In a fibre-optic plug this body backs the ferrule's spring and passes the cord's 50 N pull to the housing. Millimetres, forward or back from the housing's rear face.
- Housing: rear pocket 9.3 across its round corners, 5.3 high, 1.8 deep. Ahead lies a room 7.4 wide, 3.4 high at 10.5 forward, which widens evenly to 7.55 by 3.55 at the pocket, with side windows 3.4 high. Their rear faces lean 15° and lie 9.0 forward at 4.15 off the axis. Other springs pass 4.2 off the axis.
- Ferrule spring: 4.4 diameter, seated 1.5 forward, up to 10.5 N.
- The ferrule's keeper, 6.4 wide, must be stopped 10.5 forward.
- Crimp ring behind: bore 4.99 ±0.02 over yarn 0.045 thick, swaged in at 1.25, 2.75 and 4.25 back.
- It is threaded over the 3.0 cord, and a 3.1 wide ribbon passes through.
- Service: −20 to 70 °C.
- 200,000 a year.

Sixty newtons, the cord's pull plus the spring, go through two snap arms, so the body is moulded in stiff PBT-GF30.

The arms reach 10.5 mm forward, where their tips stop the keeper. They are 9 mm long and thin from 1.2 to 0.8 mm. Snapping in bends them 0.44 mm, at about 1.1% strain, and a 0.3 mm fillet eases the inner root. The barbs stand 4.15 mm off the axis, just under the passing springs. They lean back 15° to match the windows, so a pull draws them outward.

The plate is centred by its round corners, 9.2 mm across. Its sides are cut flat to 8.4 mm, which leaves room for the gate's scar.

The post is 5.0 mm in diameter and 5.5 mm long, with three grooves 0.15 mm deep for yarn and ring. Its diameters are held to ±0.04 mm, so that the ring always squeezes. The bore is 3.3 mm and widens rearward for its pin.

The part in CadQuery (millimetres):

```python
"""Rear body. Backs the ferrule's spring, and carries the cord's pull from the post to the housing.

X runs back from the housing's tip, so the housing's rear face is at X = HOUSING_L = 24.8.
"""

from math import radians, tan
import cadquery as cq

DRAFT = 0.5  # on cores
PLAY, SNUG = 0.1, 0.05  # a side: between mouldings that slide, and between those that locate each other
GATE_ROOM = 0.4  # beside a gate's scar
FERRULE_L = 8
FACE_X = -1
COLLAR_W = 7
COLLAR_L = 2
FERRULE_TRAVEL = 1.3
FLOAT = 0.12  # a side, once its collar has lifted off the seat
FERRULE_END = FACE_X + FERRULE_L
SHOULDER_X = FERRULE_END - COLLAR_L
SPACER_END = 11
EAR_L = 2
HOUSING_L = 24.8
PLATE_D, PLATE_H, PLATE_L = 9.2, 5.2, 1.5
ARM_H, ARM_TIP_T, ARM_ROOT_T, ARM_ROOT_R = 3.3, 0.8, 1.2, 0.3
BARB_Y, BARB_L, BARB_LAND, HOOK = 4.15, 1.5, 0.3, 15  # the catch leans back by HOOK degrees, so that a pull draws the barbs into their windows
POST_D, POST_BORE, POST_L, POST_EDGE = 5, 3.3, 5.5, 0.3  # the bore passes over jacket and ribbon
SWAGES, SWAGE_PITCH, SWAGE_DEPTH, SWAGE_L, SWAGE_FLANK = 3, 1.5, 0.15, 0.4, 0.3
ARM_X = SPACER_END + EAR_L + FERRULE_TRAVEL
SEAT_X, POST_END = HOUSING_L - PLATE_L, HOUSING_L + POST_L


def across(x):
    """The section of a plug at x."""
    return cq.Workplane("YZ", origin=(x, 0, 0))


def turned(corners):
    """A solid of revolution about X, from its (x, diameter) corners."""
    profile = cq.Workplane("XY").polyline([(x, d / 2) for x, d in corners]).close()
    return profile.revolve(360, (0, 0, 0), (1, 0, 0))


def swaged(d):
    """(x, diameter) corners of the grooves round the crimp post, sunk from diameter d: yarn, ring and boot all lock into them."""
    floor, half = d - 2 * SWAGE_DEPTH, SWAGE_L / 2
    middles = [HOUSING_L + POST_L / 2 + (k - (SWAGES - 1) / 2) * SWAGE_PITCH for k in range(SWAGES)]
    return [corner for x in middles for corner in ((x - half - SWAGE_FLANK, d), (x - half, floor), (x + half, floor), (x + half + SWAGE_FLANK, d))]


def post_corners():
    return [*swaged(POST_D), (POST_END - POST_EDGE, POST_D), (POST_END, POST_D - 2 * POST_EDGE)]


def wall_y(x):
    """Half the width of the housing's room at x."""
    return COLLAR_W / 2 + FLOAT + (x - SHOULDER_X - FLOAT) * tan(radians(DRAFT))


def hook(y):
    """The point at y on the face where a barb of the rear body catches in the housing."""
    return ARM_X + BARB_L - (BARB_Y - y) * tan(radians(HOOK)), y


tip, catch, root = (wall_y(x) - SNUG for x in (ARM_X, ARM_X + BARB_L, SEAT_X))

# the plate's round corners centre it in the housing; its sides are flat, for the gate
plate = (
    across(SEAT_X)
    .rect(PLATE_D - 2 * GATE_ROOM, PLATE_H)
    .extrude(PLATE_L)
    .intersect(across(SEAT_X).circle(PLATE_D / 2).extrude(PLATE_L))
)

# two hooked arms, which lie along the housing's walls
arm = (
    cq.Workplane("XY")
    .polyline([
        (ARM_X, tip - ARM_TIP_T), (SEAT_X, root - ARM_ROOT_T), (SEAT_X, root), hook(catch), hook(BARB_Y),
        (ARM_X + BARB_L - BARB_LAND, BARB_Y), (ARM_X, tip),
    ])
    .close()
    .extrude(ARM_H / 2, both=True)
)
roots = cq.selectors.BoxSelector((SEAT_X - PLAY, PLAY - root, -PLAY), (SEAT_X + PLAY, root - PLAY, PLAY))
body = plate.union(arm).union(arm.mirror("XZ")).edges("|Z").edges(roots).fillet(ARM_ROOT_R)

post = turned([(HOUSING_L, 0), (HOUSING_L, POST_D), *post_corners(), (POST_END, 0)])
bore = across(SEAT_X).circle(POST_BORE / 2).extrude(POST_END - SEAT_X, taper=-DRAFT)

result = body.union(post).cut(bore)
```
